Each support leg of a demolition machine lifts about a level hinge in a welded bracket. This part is the bracket's half of that hinge, and holds its bushes.

- Two bracket plates, 10 mm thick, stand with their outer faces 102 mm apart. The part joins both.
- Two bronze bushes are pressed in, one from each end. They measure 38 mm outside and 30 mm long, with a flange 48 mm across and 2.5 mm thick.
- The leg's cheeks are 108 mm apart inside, and need 0.5 mm of play at each flange.
- The 30 mm pin feeds grease in near the middle.
- The hinge carries 67 kN, and swings slowly through 108 degrees.
- The bushes must be in line after welding.
- 80 a year.

The width follows from the leg: 108 mm, less two flanges of 2.5 and two plays of 0.5, leaves 102 mm. That is also the distance over the bracket plates, so the tube ends flush with them and can be welded there.

It is turned from S355 tube, 52 mm outside, which leaves a 7 mm wall round the 38 mm seat and backs the whole bush flange. Welding will distort the seat, so it is bored in line afterwards, both ends in one setting.

Two 30 mm bushes leave 42 mm free in the middle. That space holds the grease from the pin and feeds both bushes, so the tube needs no nipple of its own. The 67 kN makes about 37 MPa on the two bushes, acceptable for a slow swing in bronze. A 1 mm chamfer at each end leads the bushes in.

The part in build123d (millimetres):

```python
"""Leg tube."""

import math
from collections import namedtuple
from build123d import *

Eye = namedtuple("Eye", "x y r")  # in an outline: a lobe of radius r round a centre
Pivot = namedtuple("Pivot", "pin seat tube flange length")  # pin, bush seat, boss tube, bush flange, bush length
END_PLAY = 0.5
LEAD = 1
LEG_PIVOT = Pivot(30, 38, 52, 48, 30)
FLANGE = 2.5
LEG_HALF = 65
LEG_T = 6
LEG_DOUBLER_T = 5


def turned(point, angle):
    """A point turned about the origin."""
    c, s = math.cos(math.radians(angle)), math.sin(math.radians(angle))
    return point[0] * c - point[1] * s, point[0] * s + point[1] * c


def heading(a, b):
    return math.degrees(math.atan2(b[1] - a[1], b[0] - a[0]))


def span(a, b):
    return math.dist(a[:2], b[:2])


def outline(*corners):
    """A face through corners: (x, y) is sharp, (x, y, r) is rounded, and an Eye is a lobe that the edges run into."""
    if sum(a[0] * b[1] - b[0] * a[1] for a, b in zip(corners, corners[1:] + corners[:1])) < 0:
        corners = corners[::-1]
    runs = []
    for a, b in zip(corners, corners[1:] + corners[:1]):
        ra, rb = (c.r if isinstance(c, Eye) else 0 for c in (a, b))
        way = Vector(turned((1, 0), heading(a, b) + math.degrees(math.asin((ra - rb) / span(a, b)))))
        out = Vector(way.Y, -way.X)
        runs.append([Vector(a[:2]) + out * ra, Vector(b[:2]) + out * rb, way])
    for corner, before, after in zip(corners, runs[-1:] + runs, runs):
        if len(corner) == 3 and not isinstance(corner, Eye):
            back = corner[2] * math.tan(math.radians(before[2].get_angle(after[2])) / 2)
            before[1], after[0] = before[1] - before[2] * back, after[0] + after[2] * back
    edges = []
    for before, (start, end, way) in zip(runs[-1:] + runs, runs):
        if (start - before[1]).length > 1e-6:
            edges.append(Edge.make_tangent_arc(before[1], before[2], start))
        if (end - start).dot(way) < -1e-6:
            raise ValueError(f"the radii beside {start} run into each other")
        if (end - start).length > 1e-6:
            edges.append(Edge.make_line(start, end))
    return Face(Wire(edges))


def pockets(diameter, depth, *places):
    """Blind holes that go in along -z of each place."""
    with Locations(*places):
        Cylinder(diameter / 2, depth, align=(Align.CENTER, Align.CENTER, Align.MAX), mode=Mode.SUBTRACT)


def lathe(*profile):
    """A revolve about z, from (radius, z) corners."""
    revolve(Plane.XZ * outline(*profile), Axis.Z)


def sleeve(outer, inner, z0, z1, lead=LEAD):
    """The profile of a ring with a chamfer on each edge."""
    a, b = outer / 2, inner / 2
    return (b + lead, z0), (a - lead, z0), (a, z0 + lead), (a, z1 - lead), (a - lead, z1), (b + lead, z1), (b, z1 - lead), (b, z0 + lead)


PLUS_X = Rot(0, 90, 0)
LEG_TUBE_HALF = LEG_HALF - LEG_T - LEG_DOUBLER_T - END_PLAY - FLANGE
pivot = LEG_PIVOT
half = LEG_TUBE_HALF
nipple = False

with BuildPart() as tube:
    lathe(*sleeve(pivot.tube, pivot.seat, -half, half))
    if nipple:
        pockets(6, pivot.tube / 2, Pos(pivot.tube / 2, 0) * PLUS_X)  # M6 for a grease nipple

result = tube.part
```
